This is the spine of a small robot's trunk; it carries shoulder servos and camera. Datum: x from the middle, y backward from the chest box's rear face, z up from the pelvis top.

- Pelvis below as far back as y −14, the battery pocket's floor flush behind it, box plinth above (58 wide, y −27.5 to −4): M3 screws rise through your piece at (±15, −23), (±6, −19) and (±17.5, −10). A cable duct, 25 × 8.6, passes at y −9.
- Box rear, 91 wide, z 7 to 99: M3 at x ±19.5, z 70.7 and 84.7; 18 mm grommet hole at z 85.2.
- Shoulder servos: ears bear from outside at x ±45.5; M2.5 holes at y 8, z 57.9 and 94.9. Cases pass inward at z 61.9 to 90.9, y 1.5 to 14.5.
- Camera mount: rests at z 116.7, M2.5 at x ±17, y 8.

Shoulders stall at 0.34 N·m. In falls the camera pushes with 6 N, 15 mm above its seat. Yearly need: 50.

Foot, back plate, neck and camera shelf follow each other in one line, so a single strip of 1.5 mm 5052, folded twice, makes all four without a joint. Laser and brake suit 50 a year.

The shoulder tabs bend backward from the plate's edges, 7 mm high, one above and one below each servo case with 0.3 mm of gap. At stall each ear passes on 0.34 / 0.037 = 9 N.

The neck narrows to 47 mm. The camera's 6 N acts 32 mm above the box's top edge: 192 N·mm on 47 × 1.5² / 6 = 17.6 mm³, or 11 MPa.

The piece is screwed to the same box from below and from behind, so any error in the fold would set the two groups of holes against each other. All M3 holes are therefore 3.8 mm. The foot is 59 mm wide at the front, where it lies under the plinth, and its window leaves 0.5 mm round the duct.

The model, in build123d:

```python
"""Back frame. Foot on the pelvis, plate behind the chest, shoulder tabs, neck and camera shelf.
Sizes count from the hip pitch axis: the brief's datum lies at y = 37, z = 47.8 here."""

from collections import namedtuple
from build123d import *

SHEET = 1.5
BEND = 2 * SHEET  # outside radius
GAP = 0.3  # between a servo case and the sheet that is folded round it
M25_CLEAR = 2.7
M3_LOOSE = 3.8
Servo = namedtuple("Servo", "length width axis down up cover collar pitch rows horn horn_face horn_screws")
STANDARD = Servo(length=40.4, width=20, axis=10.1, down=27, up=8.5, cover=11, collar=12, pitch=49.5, rows=(-5, 5), horn=24, horn_face=16.6, horn_screws=14)
MINI = Servo(length=29, width=13, axis=6.7, down=19.5, up=7.5, cover=9.7, collar=10.7, pitch=37, rows=(0,), horn=20, horn_face=15.3, horn_screws=13)
CROSS = 36  # roll axis to pitch axis, at ankle and hip
PELVIS_TOP = CROSS + STANDARD.width / 2 + GAP + SHEET
PELVIS_BACK = 23
PELVIS_BOLTS = [(s * x, y) for s in (1, -1) for x, y in ((15, 14), (6, 18))]
CHEST_W = 91
CHEST_BACK = 37
PLINTH_W = 58
DUCT_W = 25
DUCT_D = 8.6
DUCT_Y = 28
DUCT_PLAY = 0.5
GROMMET_Z = 133
GROMMET_HOLE = 18
FRAME_STEP, FRAME_TOP, TONGUE_W, TONGUE_FRONT = 73, 146, PLINTH_W + 1, 9
FRAME_BACK = CHEST_BACK + SHEET
NECK_W, NECK_TOP, SHELF_BACK, SHELF_CORNER = 47, 164.5, 52.5, 3
SHOULDER_X = CHEST_W / 2  # underside of the shoulder servos' ears
SHOULDER_Y = FRAME_BACK + MINI.width / 2
SHOULDER_Z = 132
CLAMP_X, CLAMP_Z, CLAMP_PITCH = 19.5, 125.5, 14
CLAMP_BOLTS = [(sx * CLAMP_X, CLAMP_Z + sz * CLAMP_PITCH / 2) for sx in (1, -1) for sz in (1, -1)]
POCKET_BOLTS = [(s * 17.5, 27) for s in (1, -1)]
CAMERA_BOLTS = [(s * 17, 45) for s in (1, -1)]


def ear_holes(servo, ends=(1, -1)):
    """Ear holes in the servo's own x and y; end 1 is the output's end."""
    return [(servo.axis - servo.length / 2 + end * servo.pitch / 2, y) for end in ends for y in servo.rows]


def folded(t, *corners, radius=None):
    """Section of a strip of thickness t. One face runs through the corners, and the metal lies to its left."""
    points = [Vector(c) for c in corners]
    normals = [Vector(0, 0, 1).cross(b - a).normalized() for a, b in zip(points, points[1:])]
    pairs = list(zip([normals[0], *normals], [*normals, normals[-1]]))
    others = [p + (a + b) * t / (1 + a.dot(b)) for p, (a, b) in zip(points, pairs)]
    with BuildSketch() as section:
        Polygon(*points, *others[::-1], align=None)
        for point, other, (a, b) in list(zip(points, others, pairs))[1:-1]:
            inner, outer = (other, point) if a.cross(b).Z > 0 else (point, other)
            fillet(section.vertices().sort_by_distance(inner)[0], radius or t)
            fillet(section.vertices().sort_by_distance(outer)[0], (radius or t) + t)
    return section.sketch


def span(x0, x1, y0, y1):
    """A rectangle by its limits."""
    with BuildSketch() as area:
        with Locations(((x0 + x1) / 2, (y0 + y1) / 2)):
            Rectangle(abs(x1 - x0), abs(y1 - y0))
    return area.sketch


def along_y(y):
    """Sketch plane at that y, with the sketch's x and y along x and z; it faces forward."""
    return Plane.XZ.offset(-y)


def duct_window():
    """Opening round the chest's cable duct, in the frame's foot."""
    with BuildSketch() as window:
        with Locations((0, DUCT_Y)):
            RectangleRounded(DUCT_W + 2 * DUCT_PLAY, DUCT_D + 2 * DUCT_PLAY, 2)
    return window.sketch


edge = SHOULDER_X - BEND
case_top = SHOULDER_Z + MINI.axis + GAP
case_bottom = SHOULDER_Z + MINI.axis - MINI.length - GAP
with BuildPart() as frame:
    with BuildSketch(Plane.YZ):
        add(folded(SHEET, (TONGUE_FRONT, PELVIS_TOP), (FRAME_BACK, PELVIS_TOP), (FRAME_BACK, NECK_TOP - SHEET), (SHELF_BACK, NECK_TOP - SHEET)))
    extrude(amount=CHEST_W / 2)
    with BuildSketch(Plane.XZ):  # outline of plate and neck
        Polygon((CHEST_W, FRAME_STEP), (edge, FRAME_STEP), (edge, FRAME_TOP), (NECK_W / 2, FRAME_TOP), (NECK_W / 2, NECK_TOP), (CHEST_W, NECK_TOP), align=None)
        fillet(vertices().sort_by_distance((edge, FRAME_STEP, 0))[0], 1)
    extrude(amount=SHELF_BACK, both=True, mode=Mode.SUBTRACT)
    fillet(frame.edges().filter_by(Axis.Z).group_by(Axis.Y)[-1].sort_by(Axis.X)[-1], SHELF_CORNER)
    with BuildSketch(Plane.XY.offset(PELVIS_TOP)):  # the foot narrows to a tongue
        add(span(TONGUE_W / 2, CHEST_W, 0, PELVIS_BACK + 1))
        fillet(vertices(), 3)
        add(duct_window())
        with Locations(*PELVIS_BOLTS, *POCKET_BOLTS):
            Circle(M3_LOOSE / 2)
    extrude(amount=SHEET, mode=Mode.SUBTRACT)
    for z in (case_top, case_bottom - (FRAME_TOP - case_top)):  # tabs for the shoulder servo's ears
        with BuildSketch(Plane.XY.offset(z)):
            add(folded(SHEET, (edge - 1, CHEST_BACK), (SHOULDER_X, CHEST_BACK), (SHOULDER_X, SHOULDER_Y + MINI.width / 2)))
        extrude(amount=FRAME_TOP - case_top)
    with BuildSketch(Plane.YZ.offset(SHOULDER_X)):
        with Locations(*[(SHOULDER_Y, SHOULDER_Z + x) for x, _ in ear_holes(MINI)]):
            Circle(M25_CLEAR / 2)
    extrude(amount=-SHEET, mode=Mode.SUBTRACT)
    with BuildSketch(along_y(FRAME_BACK)):
        with Locations(*CLAMP_BOLTS):
            Circle(M3_LOOSE / 2)
        with Locations((0, GROMMET_Z)):
            Circle(GROMMET_HOLE / 2)
    extrude(amount=SHEET, mode=Mode.SUBTRACT)
    with BuildSketch(Plane.XY.offset(NECK_TOP)):
        with Locations(*CAMERA_BOLTS):
            Circle(M25_CLEAR / 2)
    extrude(amount=-SHEET, mode=Mode.SUBTRACT)
    mirror(about=Plane.YZ)

result = frame.part
```
